I need the sheet for a rotor core that is 20 mm long and carries twenty magnets in two rows of ten. With 40 sheets to a motor we will use 800,000 a year.

From the shaft's axis: the seat is 18.97 across, with a keyway 2.58 wide whose floor lies 8.6 out. The magnets have a round inner face of radius 14.33 and parallel gaps of 0.85 between neighbours. They are bonded on and must end up evenly spaced. The rear row has to stand 3° further round than the front row, to cancel cogging. The core is bonded to the shaft, but if that bond fails it must still pass the peak torque of 1.9 N m. Speed is 3000 r/min. I want only one shape of sheet in the store.

One sheet can serve both rows if the key isn't on a pole. I set it 1.5° off a pole's centre; the sheets of the rear half are turned over, so their poles lie 1.5° to the other side, and the rows end up 3° apart.

The rim is 28.6 mm, which leaves 0.03 mm of adhesive under the magnets. Ten ribs, 0.75 mm wide and 0.45 high, stand in the 0.85 mm gaps and space the magnets to within 0.05 mm a side without a jig.

The bore is 19 mm. The key is 2.5 mm wide and 0.8 high, and clears the keyway's floor by 0.1 mm. Alone, it would carry about 209 N on some 0.45 x 20 mm of flank, or 23 MPa.

A compound die punches bore, key and ribs in one stroke from 0.5 mm self-bonding M400-50A, so nothing is ground afterwards and the sheets bond to a solid half core.

The model, in build123d:

```python
"""Rotor lamination. Ribs space the magnets. The key lies half the skew off a pole, so the rear half of the core, turned over, gives the skew."""

from build123d import *

SHEET = 0.5
POLES, SKEW = 10, 3
CORE_D, CORE_BORE = 28.6, 19
CORE_RIB_W, CORE_RIB_H, CORE_KEY_W, CORE_KEY_H = 0.75, 0.45, 2.5, 0.8
FIRST_POLE = 90 - SKEW / 2  # the core's key lies at 90

with BuildPart() as lamination:
    with BuildSketch():
        Circle(CORE_D / 2)
        with PolarLocations(CORE_D / 2, POLES, FIRST_POLE + 180 / POLES):
            RectangleRounded(2 * CORE_RIB_H, CORE_RIB_W, SHEET / 2)
        Circle(CORE_BORE / 2, mode=Mode.SUBTRACT)
        with Locations((0, CORE_BORE / 2)):
            RectangleRounded(CORE_KEY_W, 2 * CORE_KEY_H, SHEET / 2)
    extrude(amount=SHEET)

result = lamination.part
```
